This part holds a 160 g action camera over a quadcopter's nose and should damp vibration and survive crashes; the camera presses down with up to 14 N. In mm on the top deck (x from the centre line, y aft), M3 threads lie under the deck at (±14.8, -78) and (±15.2, -36.5), and the hinge axis runs across at about y -62.5, with 15 round lugs, a 3 middle lug, 3.2 gaps and an M5 x 18 thumb screw whose head is just under 12 across. Two 4.4 battery leads also rise at x ±4 through an 18 x 9.5 window centred on y -35.5 in the 2 mm deck, whose edge must not chafe them and where a pull on them must stop; it works outdoors, and 400 are needed a year.

TPU damps and springs back. Lugs printed upright would be loaded across their layers, so I mould the part, with 1 degree of draft on most walls.

Soft plastic creeps under a screw. The four bosses therefore take metal limiters: the floor under each head is 2.2 mm thick and is squeezed by 0.2 mm, and the screw then tightens on metal.

The lugs span 23 mm. A hexagonal pocket on one side grips an M5 nut, and a 12 mm counterbore on the other sinks the thumb screw. Both are 4.7 mm deep, which leaves 13.6 mm between them, so the 18 mm screw enters the nut by 4.4 mm.

The base is 2.4 mm thick, and ribs run from the rear bosses to the heel of the lugs to stiffen it. Behind it a collar lines the window, with side openings for the leads. A tongue reaches 4 mm below the collar between the leads, to lash them to.

CAD program (CadQuery, mm):

```python
"""Action camera mount."""

import math
import cadquery as cq

DRAFT = 1  # degrees, on moulded pieces
NOSE_POST = (14.8, -78)
FRONT_POST = (15.2, -36.5)
WINDOW_R = 3
LEAD_WINDOW = (-35.5, 18, 9.5)  # the XT60 plug passes through it
MOUNT_EDGE = [(0, -71, 2), (11, -78.5, 0), (18, -78, 0), (15, -68, 10), (15, -49, 10), (18.5, -37.7, 0), (0, -37.7, 0)]
MOUNT_T, BOSS_D, BOSS_H, BOSS_PLAY = 2.4, 9.8, 4.5, 0.2
RIB_END, RIB_W, RIB_H = (9, -52), 3.6, 3.8  # from each rear boss to the heel of a lug
LIMITER_D = 5
LIMITER_L = 2
LIMITER_HEAD_D = 7
SQUEEZE, GRIP = 0.2, 0.1  # of TPU under a limiter's head, and round a limiter or the nut; also the play at the tongue and the collar
LUG_Y, LUG_UP, LUG_D, LUG_SPAN, LUG_SLOPE = -62.5, 11.6, 15, 23, 20  # standard action camera lugs
LUG_MIDDLE, LUG_GAP, LUG_HOLE, GAP_DRAFT = 3, 3.2, 5.3, 0.5
M5_NUT_AF = 8
M5_NUT_H = 4.7
THUMB_BORE = 12  # as deep as the nut's pocket: the standard M5 x 18 thumb screw enters the nut by 4.4
LEAD_X, COLLAR_DOWN, COLLAR_UP, TONGUE_L = 4, 2.4, 1, 4  # the collar lines the battery leads' window
LEAD_D = 4.4


def both(*places):
    """Each place on the left side, and its twin on the right."""
    return [(side * x, y) for x, y in places for side in (1, -1)]


def tan(degrees):
    return math.tan(math.radians(degrees))


def symmetric(half, thickness):
    """A plate with the whole outline from its left half, whose corners (x, y, radius) are rounded."""
    corners = [c for c in half if c[0] or c[2]] + [(-x, y, r) for x, y, r in half[::-1] if x]
    plate = cq.Workplane("XY").polyline([c[:2] for c in corners]).close().extrude(thickness)
    for x, y, radius in corners:
        if radius:
            plate = plate.edges(cq.selectors.NearestToPointSelector((x, y, thickness / 2))).fillet(radius)
    return plate


def arch(centre, d, front, back):
    """A round crown whose sides run down to the ground, leaning by so many degrees."""

    def crown(angle):
        a = math.radians(angle)
        return centre[0] + d / 2 * math.cos(a), centre[1] + d / 2 * math.sin(a)

    rear, top, fore = crown(back), crown((180 + back - front) / 2), crown(180 - front)
    return (
        cq.Workplane("YZ")
        .moveTo(fore[0] - fore[1] * tan(front), 0)
        .lineTo(*fore)
        .threePointArc(top, rear)
        .lineTo(rear[0] + rear[1] * tan(back), 0)
        .close()
    )


def drafted(x, width, level, draft, height=30):
    """A long bar, centred on x, that has this width at that level and narrows upward."""
    low, high = [width / 2 - (z - level) * tan(draft) for z in (0, height)]
    return (
        cq.Workplane("XZ")
        .polyline([(x - low, 0), (x + low, 0), (x + high, height), (x - high, height)])
        .close()
        .extrude(-2 * LUG_Y, both=True)
    )


def thumb_screw_room():
    """What is hollow along the lugs' axis: the nut's pocket on the left, the hole, and the counterbore on the right."""
    floor = LUG_SPAN / 2 - M5_NUT_H
    pocket = (
        cq.Workplane("YZ", origin=(floor, LUG_Y, LUG_UP))
        .polygon(6, (M5_NUT_AF - 2 * GRIP) / math.cos(math.pi / 6))
        .extrude(LUG_SPAN)
    )
    bore = cq.Workplane("ZY", origin=(-floor, LUG_Y, LUG_UP)).circle(THUMB_BORE / 2).extrude(LUG_SPAN, taper=-DRAFT)
    hole = cq.Workplane("YZ", origin=(0, LUG_Y, LUG_UP)).circle(LUG_HOLE / 2).extrude(LUG_SPAN / 2, both=True)
    return hole.union(pocket).union(bore)


def boss(chamfer):
    """A drafted round boss, chamfered at its top."""
    edge = BOSS_H - chamfer
    return (
        cq.Workplane("XZ")
        .polyline(
            [
                (0, 0),
                (BOSS_D / 2, 0),
                (BOSS_D / 2 - edge * tan(DRAFT), edge),
                (BOSS_D / 2 - BOSS_H * tan(DRAFT) - chamfer, BOSS_H),
                (0, BOSS_H),
            ]
        )
        .close()
        .revolve(360, (0, 0, 0), (0, 1, 0))
    )


feet = both(NOSE_POST, FRONT_POST)
window_y, window_width, window_length = LEAD_WINDOW

mount = arch((LUG_Y, LUG_UP), LUG_D, DRAFT, LUG_SLOPE).extrude(LUG_SPAN, both=True)
mount = mount.intersect(drafted(0, LUG_SPAN, LUG_UP, DRAFT))
for side in (1, -1):
    mount = mount.cut(drafted(side * (LUG_MIDDLE + LUG_GAP) / 2, LUG_GAP, LUG_UP, -GAP_DRAFT))
mount = mount.cut(thumb_screw_room())
mount = mount.union(symmetric(MOUNT_EDGE, MOUNT_T))

for start, end in zip(both(FRONT_POST), both(RIB_END)):
    dx, dy = end[0] - start[0], end[1] - start[1]
    rib = (
        cq.Workplane("XY")
        .center((start[0] + end[0]) / 2, (start[1] + end[1]) / 2)
        .slot2D(math.hypot(dx, dy) + RIB_W, RIB_W, math.degrees(math.atan2(dy, dx)))
        .extrude(RIB_H, taper=DRAFT)
    )
    mount = mount.union(rib)

for x, y in feet:
    mount = mount.union(boss(0.4).translate((x, y, 0)))
mount = (
    mount.copyWorkplane(cq.Workplane("XY", origin=(0, 0, BOSS_H)))
    .pushPoints(feet)
    .cboreHole(LIMITER_D - GRIP, LIMITER_HEAD_D + BOSS_PLAY, BOSS_H - LIMITER_L - SQUEEZE)
)

# collar; the leads go in from its sides
collar = (
    cq.Workplane("XY", origin=(0, window_y, -COLLAR_DOWN))
    .rect(window_width - 2 * GRIP, window_length - 2 * GRIP)
    .extrude(COLLAR_DOWN + COLLAR_UP)
    .edges("|Z")
    .fillet(WINDOW_R - GRIP)
)
leads = (
    cq.Workplane("XY", origin=(0, window_y, -COLLAR_DOWN))
    .pushPoints(both((2 * LEAD_X, 0)))
    .slot2D(2 * LEAD_X + LEAD_D, LEAD_D)
    .extrude(COLLAR_DOWN + COLLAR_UP)
)
mount = mount.union(collar.cut(leads))

# tongue between the leads, which are lashed to it
tongue = (
    cq.Workplane("YX", origin=(0, window_y, -COLLAR_DOWN))
    .rect(LEAD_D, 2 * LEAD_X - LEAD_D - SQUEEZE)
    .extrude(TONGUE_L, taper=DRAFT)
)
mount = mount.union(tongue)

result = mount
```
